One part is wanted for two places in a robot's battery bay, so that only one kind is stocked.

- The pack is 138 x 42 x 27 mm, weighs 0.37 kg and rests 2 mm above the floor, held down by two straps.
- Front: an upright metal tab, 32 mm wide and 36 mm high, stands 6 mm ahead of the pack. The part fills this gap and keeps the pack off the metal. Two screw heads, 5.7 mm across and 1.65 mm high, stand out from the tab toward the pack, on the tab's centre line, 8 and 32 mm above the floor. The part goes between them.
- Rear: the part lies on the floor, starting 1 mm behind the pack, and stops it from sliding out. The floor ends 34 mm behind the pack.
- The pack is put in from the rear, over this second one, under a ceiling 40 mm above the floor.
- No screws: there are no free holes at either place.
- Quantity: 800 a year.

Both places can share a plain block, 32 x 18 x 6 mm, die-cut from self-adhesive EPDM. A die is cheap, and the adhesive replaces the missing screw holes.

The front gap fixes the thickness at 6 mm. Laid flat at the rear, the same 6 mm stands 4 mm above the pack's underside, enough of a step to hold it while the straps keep it down. Going in, the pack's top rises to 33 mm, well under the 40 mm ceiling.

The length of 32 mm matches the tab's width in front. At the rear the block is turned lengthwise and fills the floor from 1 to 33 mm behind the pack, which gives the adhesive its full 32 x 18 mm to resist a push from the pack.

With 18 mm of height, the front block fits between the two screw heads, which leave 24 - 5.7 = 18.3 mm; if it is cut slightly large, the rubber gives. There, from 11 to 29 mm above the floor, it sits wholly against the pack's 27 mm end face. Corners of 4 mm radius help it not to peel.

The model, in build123d:

```python
"""Battery buffer."""

from build123d import *

PAD_CORNER = 4
BUFFER = (32, 18, 6)


def rounded(corners):
    """A polygon of (x, y, corner radius)."""
    area = sum(a[0] * b[1] - b[0] * a[1] for a, b in zip(corners, corners[1:] + corners[:1]))
    with BuildSketch() as outline:
        Polygon(*[c[:2] for c in corners[::1 if area > 0 else -1]], align=None)
        for x, y, radius in corners:
            if radius:
                fillet(outline.vertices().sort_by_distance((x, y, 0))[0], radius)
    return outline.sketch


def both_sides(corners):
    """The corners, then their mirror images about x."""
    return corners + [(x, -y, r) for x, y, r in corners[::-1]]


def left_and_right(corners):
    """The corners, then their mirror images about y."""
    return corners + [(-x, y, r) for x, y, r in corners[::-1]]


def buffer_corners():
    return left_and_right(both_sides([(BUFFER[0] / 2, -BUFFER[1] / 2, PAD_CORNER)]))


with BuildPart() as buffer:
    extrude(rounded(buffer_corners()), BUFFER[2])

result = buffer.part
```
